A small aircraft's main wheel runs on two ball bearings with 6 mm bores, but its axle is an M4 screw. Measured from the wheel's middle, each bearing reaches from 2 to 7 mm, and a fixed face stands at 10 mm on either side. The inner rings are 8.4 mm across at their faces; the outer rings turn with the wheel. A tube 8 mm across with a 6.1 mm bore keeps the inner rings apart. Something must centre each ring on the axle and pass the screw's clamping force from the fixed face to the ring. A 3 g landing puts 130 N on the wheel, and salt water gets in. There are two such places in each of two wheels, so eight pieces a year.

Two jobs, centring and clamping, fit in one stepped bush. A plain sleeve and a separate washer would do the same with one more loose part to lose in the wheel's well.

The sleeve is 5.99 mm across, a close sliding fit in the ring, and bored 4.1 mm for the screw. It goes 4.5 mm into the 5 mm wide bearing, so it stops short of the tube between the rings and all the clamping force goes through the rings. The shoulder is 3 mm long, which fills the space to the fixed face. At 8 mm across it stays within the inner ring's 8.4 mm face and cannot rub on the turning outer ring.

I turn it from 316 stainless bar, with bore and both diameters made before parting off. 303 cuts more cleanly, but the sulphur that makes it do so also lets it pit in salt water.

The model, in CadQuery:

```python
"""Axle spacer. Its sleeve carries the inner ring, and its shoulder bears on that ring only.

z = 0 is the shoulder's end at the fixed face, 10 mm from the wheel's middle; z runs toward the middle.
"""

import cadquery as cq

BEARING = (6, 15, 5, 17, 1.2)  # F696-2Z: bore, outside, width, flange diameter and width
SPACER = (8, 6.1, 4)
AXLE_SPACER = (4.1, 3, 4.5)  # adapts a main wheel's bearing to its M4 axle: bore, length outside and inside the bearing

(bore, length, sleeve), r, seat = AXLE_SPACER, SPACER[0] / 2, BEARING[0] / 2 - 0.005

result = (
    cq.Workplane("XY")
    .circle(r)
    .extrude(length)
    .faces(">Z")
    .workplane()
    .circle(seat)
    .extrude(sleeve)
    .faces(">Z")
    .workplane()
    .hole(bore)
)
```
